Two thin ASA skins meet at the trailing edge of a rigid wing sail. Their butt joint needs a backing that both can be glued to.

- The wing is 1525 mm high. The trailing edge leans forward by 270 mm from foot to head, and the wing's ends are level.
- Gap between the skins' inner faces: 4.4 mm at 4 mm ahead of the trailing edge, 11.2 mm at 30 mm ahead, the same over the whole height. Distances are measured level.
- Ribs end 30 mm ahead of the edge.
- Adhesive: 0.15 mm on each side.
- The skins carry the wing's twist, which puts up to 1 N of shear on each millimetre of the joint.
- Dark surface in full sun: the joint must not be strained by unequal swelling.
- 12 a year.

Because the gap keeps its taper over the whole height, one constant wedge section fits from foot to head. I saw it from ASA, the same plastic as the skins, so all three swell together and the glue is not sheared by heat.

The wedge fills the gap from 4 to 30 mm ahead of the edge, right up to the ribs. Less the adhesive it is 4.1 mm thick at the back and 10.9 at the front. That gives each skin about 26 mm of glued width, so 1 N/mm of shear is only 0.04 MPa. A formed channel would save about 0.2 kg, but it would need a tool and could spring away from the skins while the glue sets.

The edge leans by 10°, so the strip is 1549 mm long, and both ends are mitred by that angle to lie level with the wing's foot and head.

CAD program (CadQuery, mm):

```python
"""Tail strip."""

import math
import cadquery as cq

BED = 0.15
WING_FOOT = 1655
WING_HEAD = 3180
FOOT_CHORD = 1600
HEAD_CHORD = 1330
WING_SKIN = 1.3
WING_TAIL = 3
TAIL_STRIP = (4, 30)
TAIL_SLOPE = 0.13
TAIL_RAKE = math.atan((FOOT_CHORD - HEAD_CHORD) / (WING_HEAD - WING_FOOT))
TAIL_L = (WING_HEAD - WING_FOOT) / math.cos(TAIL_RAKE)
TAIL_SECTION = [(i * (WING_TAIL + TAIL_SLOPE * s - WING_SKIN - BED), -s * math.cos(TAIL_RAKE)) for i, s in zip((-1, -1, 1, 1), (*TAIL_STRIP, *reversed(TAIL_STRIP)))]


def make_tail_strip():
    """A wedge along the trailing edge, which is its Z; its ends are cut level."""
    depth = TAIL_STRIP[1]
    rise = depth * math.tan(TAIL_RAKE)
    side = (
        cq.Workplane("YZ")
        .polyline([(0, 0), (-depth, rise), (-depth, TAIL_L + rise), (0, TAIL_L)])
        .close()
        .extrude(depth, both=True)
    )
    return cq.Workplane("XY").polyline(TAIL_SECTION).close().extrude(2 * TAIL_L).intersect(side)


result = make_tail_strip()
```
